- Carries 20 MHz ultrasound from an 8 mm piezo disc into water, and focuses it about 15 mm above a nozzle's mouth, to a spot near 0.2 mm.
- Datum: the nozzle's top; depths run down.
- Plastic nozzle: 6 mm mouth to 1.7 mm, 10.2 mm throat from 3 to 11 mm, 12 mm bore to a shoulder at 62 mm, and a 15 mm bore below that.
- A threaded cap presses upward at 66 mm with a ring of 9 to 14 mm diameter, and takes the disc's return current.
- Water, 0.9 l/min, enters at 48 mm and must flow up around the piece. None may pass the shoulder; an O-ring 9 x 1.5 is to hand.
- The echo from the focus mustn't coincide with echoes inside the piece.
- 40 a year.

Sound runs at 6400 m/s in aluminium and 1480 m/s in water, so a concave end focuses it. A radius of 16 mm gives 16 / (1 - 1480/6400) = 20.8 mm. With the rim 5 mm below the mouth, the focus lies 15.3 mm above it. The aperture is 7.8 mm; the mouth trims its edge slightly, and the spot stays near 0.2 mm.

The rod is 60.5 mm long on its axis, so its own echoes come every 18.9 µs. The echo from the focus takes 18.9 + 28.1 = 47 µs, between the rod's second at 38 and third at 57.

The stem is 9 mm thick, which leaves 1.5 mm of water around it in the bore and 0.6 mm in the throat. Below the inlet it widens to 11.92 mm and centres itself. The groove's 9.6 mm floor squeezes the O-ring by 20%. A 14.5 mm head, 4 mm thick, is clamped between shoulder and cap.

It is turned from 6061 and anodised against the water. The back is then lapped bare, to conduct.

The part in CadQuery (millimetres):

```python
"""Waveguide. The concave tip focuses the sound; water rises round the stem. The back face is lapped bare after anodising: it carries the disc's return to the cap."""

from math import sqrt
import cadquery as cq

NOSE_BORE = 12
NOSE_SEAT = -62
GUIDE_GROOVE = 9.6
GUIDE_TIP, LENS_R, APERTURE, GUIDE_RING, GUIDE_END = -5, 16, 7.8, -56, -66  # focus 21 above the lens at f/2.7: at 20 MHz a spot of 0.2
LENS_DEPTH = LENS_R - sqrt(LENS_R**2 - (APERTURE / 2) ** 2)


def turned(*profile):
    """Revolves (diameter, z) points about z."""
    return (
        cq.Workplane("XZ")
        .polyline([(d / 2, z) for d, z in profile])
        .close()
        .revolve(360, (0, 0, 0), (0, 1, 0))
    )


d = NOSE_BORE - 0.08
part = turned(
    (0, GUIDE_TIP), (9, GUIDE_TIP), (9, -50), (d, -52),
    (d, GUIDE_RING + 1), (GUIDE_GROOVE, GUIDE_RING + 1), (GUIDE_GROOVE, GUIDE_RING - 1), (d, GUIDE_RING - 1),  # O-ring 9x1.5
    (d, NOSE_SEAT), (14.5, NOSE_SEAT), (14.5, GUIDE_END), (0, GUIDE_END),
)
lens = cq.Workplane("XY", origin=(0, 0, GUIDE_TIP + LENS_R - LENS_DEPTH)).sphere(LENS_R)

result = part.cut(lens)
```
